Three linear rails of a 3D printer's gantry are screwed to slotted aluminium profiles. Each needs its threads inside the slot. Lengths are from the rail's middle.

- Slot: mouth 6.2 mm, lips 3 mm thick. Behind them it is 16.3 mm wide down to 5.75 mm from the face, then narrows evenly to 8.3 mm at its floor, 9.75 mm deep.
- Rail: 23 M5 screws, 60 mm apart, the outer ones at ±660.
- Rubber buffers: one M5 screw each at ±712. A drive can push on a buffer with 700 N.
- Home sensor's bracket: M5 screws at 736 and 756, at the motor's end only. That end is the left on one rail and the rear on the other two.
- Screws reach 8 to 9 mm below the profile's face.
- The slot is free to 730 mm at the plain end, where two of the profiles are mitred, and 800 mm at the motor's end.
- Everything goes in from the profile's open end, before the frame is closed.
- 120 rails a year.

Twenty-seven loose nuts would each have to be found and lined up under a rail. One tapped bar brings all the threads at their right spacing in one push, and sets buffers and sensor bracket at fixed distances from the rail.

It is bright S235 flat bar, 10 x 5 mm, sawn to 1484 mm, tapped M5 and zinc-plated.

- **Width:** 10 mm bears on 1.9 mm of each lip, all along the rail. At the bar's underside, 8 mm deep, the slot has narrowed to 11.8 mm, so the bar still slides.
- **Thickness:** 5 mm gives an M5 screw six turns and leaves 1.75 mm to the floor, room for the longest screws to stand out by 1 mm.
- **Ends:** each is 8 mm past the last thread, inside the free length of the slot.

The bracket's two threads are at one end only. The bar is turned end for end to suit the motor's side, so one pattern serves all three rails.

The model, in build123d:

```python
"""Gantry nut strip. x runs from the rail's middle toward the motor's end; z = 0 is the face that bears on the lips, 3 mm below the profile's face."""

from build123d import *

Z = Vector(0, 0, 1)
SLOT_NUT_W = 10
SLOT_NUT_T = 5
STRIP_END = 8
RAIL_PITCH = 60
BUFFER_D = 24
HOME_SCREWS = (36, 56)
GANTRY_RAIL_L = 1400
LOW = (Align.CENTER, Align.CENTER, Align.MIN)
CUT = Mode.SUBTRACT


def at(point, way=Z, x=None):
    """The place at a point whose z points along way."""
    return Plane(origin=point, x_dir=x, z_dir=way).location


def block(xs, ys, zs, mode=Mode.ADD):
    with Locations((sum(xs) / 2, sum(ys) / 2, sum(zs) / 2)):
        Box(abs(xs[1] - xs[0]), abs(ys[1] - ys[0]), abs(zs[1] - zs[0]), mode=mode)


def about(size, middle=0):
    return middle - size / 2, middle + size / 2


def boss(points, way, d, length, mode=Mode.ADD):
    with Locations(*[at(p, way) for p in points]):
        Cylinder(d / 2, length, align=LOW, mode=mode)


def drill(points, way, d, depth):
    boss(points, way, d, depth, CUT)


def strip_span(holes, foot=None):
    return min(holes) - STRIP_END if foot is None else foot, max(holes) + STRIP_END


def nut_strip(holes, foot=None):
    """A flat bar for the slot, tapped M5 at the holes. A foot, if given, is the x at which the bar starts; otherwise it starts STRIP_END before the first hole."""
    block(strip_span(holes, foot), about(SLOT_NUT_W), (-SLOT_NUT_T, 0))
    drill([(x, 0, 0) for x in holes], -Z, 5, SLOT_NUT_T)


def rail_holes(length):
    count = int(length // RAIL_PITCH)
    return [(k - (count - 1) / 2) * RAIL_PITCH for k in range(count)]


def buffer_holes(length):
    return about(length + BUFFER_D)


GANTRY_STRIP_HOLES = [*rail_holes(GANTRY_RAIL_L), *buffer_holes(GANTRY_RAIL_L), *[GANTRY_RAIL_L / 2 + x for x in HOME_SCREWS]]

with BuildPart() as strip:
    nut_strip(GANTRY_STRIP_HOLES)

result = strip.part
```
